- Rear half of the hatch over a drone's battery, opened by hand at every battery change.
- y in mm aft from the nose, x from the centre line. The outside continues the body's curved back.
- Opening in the body: half width 43 at y = 181, 46 at 215, 48 at 245, 35 at 272, closing at 275. Round it runs a ledge 4.5 wide, 1.2 under the outer surface.
- The front half is glued on at y = 181.
- A latch case with a flat top, 12 wide, is glued beneath on the centre line from y = 223 to 268, its top 2.2 under the outer surface.
- The latch's knob, 12 long and 4.6 wide, comes up through the hatch at y = 249 to 261 and slides 5 forward.
- Load: about 2 N of suction at 20 m/s, and a thumb.
- Dry weather; 100 a year.

Suction is only 2 N; the thumb is the hard load. Take 20 N on a spot 14 mm across, where the skin spans 87 mm between the ledges. Reckoned as a flat plate, the skin bends with about 0.29 N mm per mm of width for each newton, 5.9 in all, which makes 35 N/mm² at 1 mm thickness. Foamed PLA bears roughly 15, solid PLA about 50, and the back's curve helps. So this is a shell of solid PLA, 1 mm thick, of about 12 g. Resting on a ledge 1.2 mm down, its top lies 0.2 mm below the body's surface. It is 0.4 mm smaller than the opening all round.

The back is curved and the latch case is flat, so a pad 13 mm wide fills the space between them. Its underside lies 2.1 mm below the outer surface at both ends, which leaves 0.1 mm for glue. The pad stops 6 mm short of the opening's edge and clears the ledge.

The knob's slot is 17.3 × 5.2 mm: the knob's 12, its 5 of travel and a little play.

The piece prints standing on its seam at y = 181. The pad's lower end slopes into the skin, so it needs no support. The joint to the front half is a glued butt. In plain 1 mm skin it would be too weak: the same thumb on the seam puts about 27 N/mm² across it, more than a glued edge 1 mm thick can be trusted with. So the skin thickens beneath to a land 3 mm thick and 74 wide. At three times the thickness the stress falls to a ninth, 3 N/mm². The land keeps its thickness for 3 mm from the seam and slopes into the skin over the next 4, so it prints without support too. It clears the ledge by at least 1.5 mm at each end. The joint is only as thick as its thinner side: the front half's designer is asked for the same land, 3 mm thick and 74 wide, on that side of the seam. Until the front half has it, the glued joint is still 1 mm thick, at 27 N/mm², and a thumb can crack it.

The model, in CadQuery:

```python
"""Front hatch 2."""

import math
import cadquery as cq

EDGE = 0.8
PLAY = 0.15
ROOT_X = 150
ROOT_LE = 273
ROOT_TE = 501
WING_FOIL = (0.16, 0.29, 0.14, 0.17)  # Eppler 205, shape weights above
POD_END = 615
NOSE_Z, TUBE_Z = -20, -13  # heights of the camera and of the tail tube
FRONT_OUTLINE = [(0, -2), (9, 0), (23, 12), (38, 36), (55, 78), (66, 132), (76, 184), (91, 231), (108, 255), (128, 268), (ROOT_X, ROOT_LE), (175, 274.6), (210, 276.9)]
REAR_OUTLINE = [(0, 629), (6, 625), (12, POD_END), (22, 594), (36, 571), (53, 549), (74, 530), (100, 515), (126, 505), (ROOT_X, ROOT_TE), (175, 498.6), (210, 495.1)]
CROWN = [(-2, NOSE_Z), (14, 1), (44, 17), (78, 28), (160, 43), (260, 50), (360, 46), (440, 36), (520, 20), (POD_END, TUBE_Z + 12)]  # y, z
FULLNESS = (2, 3.4)  # how the back falls away to the wing root
ROUNDING = (110, 30)  # the lengths over which it rounds off toward the front and the rear outline
HATCH = [(0, 95), (14, 98), (28, 110), (37, 131), (42, 170), (46, 215), (48, 245), (45, 262), (35, 272), (18, 275), (0, 275)]  # from the tongue to the latch
HATCH_SEAM = 181
HATCH_T = 1.0
SEAM_LAND = (37, 3)  # glue land at the seam between the halves: half width, thickness with the skin
HATCH_GAP = 0.4
LEDGE = 4.5
LATCH_DEPTH = 2.1
LATCH_TRAVEL = 5
KNOB = (4.6, 6.5, -26, -14)
LATCH_END = -50


def curve(xs, ys):
    """The natural cubic spline through a table."""
    n, h = len(xs), [b - a for a, b in zip(xs, xs[1:])]
    c, d, m = [0.0] * n, [0.0] * n, [0.0] * n
    for i in range(1, n - 1):
        pivot = 2 * (h[i - 1] + h[i]) - h[i - 1] * c[i - 1]
        c[i] = h[i] / pivot
        d[i] = (6 * ((ys[i + 1] - ys[i]) / h[i] - (ys[i] - ys[i - 1]) / h[i - 1]) - h[i - 1] * d[i - 1]) / pivot
    for i in range(n - 2, 0, -1):
        m[i] = d[i] - c[i] * m[i + 1]

    def value(x):
        i = min(max(sum(knot <= x for knot in xs) - 1, 0), n - 2)
        b = (x - xs[i]) / h[i]
        a = 1 - b
        return a * ys[i] + b * ys[i + 1] + ((a**3 - a) * m[i] + (b**3 - b) * m[i + 1]) * h[i] ** 2 / 6

    return value


def solve(f, lo, hi):
    """Where f changes its sign between lo and hi."""
    rising = f(hi) > f(lo)
    for _ in range(48):
        mid = (lo + hi) / 2
        lo, hi = (lo, mid) if (f(mid) > 0) == rising else (mid, hi)
    return (lo + hi) / 2


def steps(a, b, n):
    return [a + (b - a) * k / n for k in range(n + 1)]


def outline(points):
    """y over x along a half outline that is square to the centre line."""
    both = [(-x, y) for x, y in points[:0:-1]] + points
    run = [0.0]
    for a, b in zip(both, both[1:]):
        run.append(run[-1] + math.dist(a, b))
    x_of, y_of = (curve(run, values) for values in zip(*both))
    return lambda x: y_of(solve(lambda t: x_of(t) - abs(x), run[len(points) - 1], run[-1]))


pod_front, pod_rear = outline(FRONT_OUTLINE), outline(REAR_OUTLINE)
PROFILE = curve([math.sqrt(y - CROWN[0][0]) for y, _ in CROWN], [z for _, z in CROWN])


def weigh(weights, f):
    return sum(w * math.comb(3, i) * f**i * (1 - f) ** (3 - i) for i, w in enumerate(weights))


def pod_z(x, y):
    """The pod's back: crown blended into the wing's root section, and rounded off toward the outline."""
    chord, (front, rear) = ROOT_TE - ROOT_LE, ROUNDING
    fore, aft = max(ROOT_LE - y, 0) / (ROOT_LE - CROWN[0][0]), max(y - ROOT_TE, 0) / (POD_END - ROOT_TE)
    mid = NOSE_Z * fore**1.6 + TUBE_Z * aft**1.6
    taper = 1 - 0.5 * math.sin(aft * math.pi / 2) ** 2  # the sharp trailing edge turns into a round cone

    def rounded(at):
        ahead, behind = max(y - pod_front(at), 0), max(pod_rear(at) - y, 0)
        return math.sqrt(ahead / (ahead + front)) * (behind / (behind + rear)) ** taper

    f = (y - ROOT_LE) / chord
    on = min(max(f, 0), 1)
    f = on + 0.06 * math.tanh((f - on) / 0.06)
    wing = weigh(WING_FOIL, f) * math.sqrt(f + front / chord) * ((1 - f) * chord + rear)
    body = (PROFILE(math.sqrt(y - CROWN[0][0])) - mid - on * EDGE / 2) / rounded(0)
    power, fall = FULLNESS
    swell = max(1 - abs(x / ROOT_X) ** power, 0) ** fall
    return mid + rounded(x) * (wing + (body - wing) * swell) + on * EDGE / 2


def pod_cut(y, x0, x1):
    """Points on the cut across the pod at y, from x0 to x1."""
    def point(u, shift=0.0):
        x = x0 + (x1 - x0) * u
        return cq.Vector(x, y + shift, pod_z(x, y + shift))
    return point


def inside(point, u, wall):
    """The point of a section's plane that lies wall under the skin."""
    here = point(u)
    if not wall:
        return here
    e = 1e-3
    along = point(min(u + e, 1)) - point(max(u - e, 0))
    normal = along.cross(point(u, 0.01) - here).normalized()
    inward = cq.Vector(along.z, 0, -along.x).normalized()
    return here + inward * (wall / abs(inward.dot(normal)))


def spline(points, closed=False):
    return cq.Edge.makeSpline(points, periodic=closed, parameters=[float(k) for k in range(len(points) + closed)])


def roof(depth):
    """All that lies more than depth under the pod's back, round a hatch."""
    wires = []
    for y in steps(HATCH[0][1] - 5, HATCH[-1][1] + 5, 9):
        half = min(0.085 * y + 38, 61)
        cut = pod_cut(y, -half, half)
        top = [inside(cut, u, depth) for u in steps(0, 1, 10)]
        corners = [top[-1], cq.Vector(top[-1].x, y, -5 - depth), cq.Vector(top[0].x, y, -5 - depth), top[0]]
        lines = [cq.Edge.makeLine(a, b) for a, b in zip(corners, corners[1:])]
        wires.append(cq.Wire.assembleEdges([spline(top), *lines]))
    return cq.Solid.makeLoft(wires)


def symmetric(points):
    return points + [(-x, y) for x, y in points[::-1] if x]


def latch_place():
    """On the latch's pad below the hatch's edge, Y toward that edge."""
    edge = HATCH[-1][1]
    a, b = (cq.Vector(0, y, pod_z(0, y) - LATCH_DEPTH) for y in (edge + LATCH_END, edge))
    x_dir = cq.Vector(1, 0, 0)
    return cq.Plane(origin=b, xDir=x_dir, normal=x_dir.cross(b - a))


def hatch_rim(grow, z):
    """The hatch's outline, grown, at the height z."""
    line = cq.Edge.makeSpline([cq.Vector(x, y, 0) for x, y in symmetric(HATCH)], periodic=True)
    points = [line.positionAt(t) + line.tangentAt(t).cross(cq.Vector(0, 0, grow)) for t in steps(0, 1, 36)[:-1]]
    return cq.Wire.assembleEdges([spline([cq.Vector(p.x, p.y, z) for p in points], True)])


def hatch_prism(grow):
    return cq.Solid.extrudeLinear(hatch_rim(grow, 8), [], cq.Vector(0, 0, 60))


def seam_land():
    """Thickens both halves beneath their glued seam, and slopes into the skin."""
    half, thick = SEAM_LAND
    wires = []
    for step, depth in ((-7, HATCH_T - 0.2), (-3, thick), (3, thick), (7, HATCH_T - 0.2)):
        cut = pod_cut(HATCH_SEAM + step, -half, half)
        top, low = [[inside(cut, u, wall) for u in steps(0, 1, 10)] for wall in (HATCH_T / 2, depth)]
        wires.append(cq.Wire.assembleEdges([spline(top), cq.Edge.makeLine(top[-1], low[-1]), spline(low[::-1]), cq.Edge.makeLine(low[0], top[0])]))
    return cq.Solid.makeLoft(wires, True)


def hatch_shell():
    place = latch_place()
    # pad for the latch
    pad = (
        cq.Workplane("YZ", origin=(-6.5, 0, 0))
        .polyline([(LATCH_END - 8, 4), (LATCH_END - 2, 0), (-LEDGE - 1.5, 0), (-LEDGE - 1.5, 4)])
        .close()
        .extrude(13)
        .val()
        .moved(cq.Location(place))
    )
    fittings = cq.Workplane(obj=pad).intersect(cq.Workplane(obj=roof(HATCH_T / 2)))
    slot = (
        cq.Workplane(place)
        .workplane(offset=-1)
        .center(0, (KNOB[2] - LATCH_TRAVEL + KNOB[3]) / 2)
        .slot2D(KNOB[3] - KNOB[2] + LATCH_TRAVEL + 2 * PLAY, KNOB[0] + 4 * PLAY, 90)
        .extrude(8)
    )
    return (
        cq.Workplane(obj=hatch_prism(-HATCH_GAP))
        .intersect(cq.Workplane(obj=roof(0)))
        .cut(cq.Workplane(obj=roof(HATCH_T)))
        .union(fittings)
        .union(cq.Workplane(obj=seam_land()))
        .cut(slot)
    )


# the half behind the seam
length = cq.Workplane("XY").box(200, 200, 200, centered=(True, False, True)).translate((0, HATCH_SEAM, 0))

result = hatch_shell().intersect(length)
```
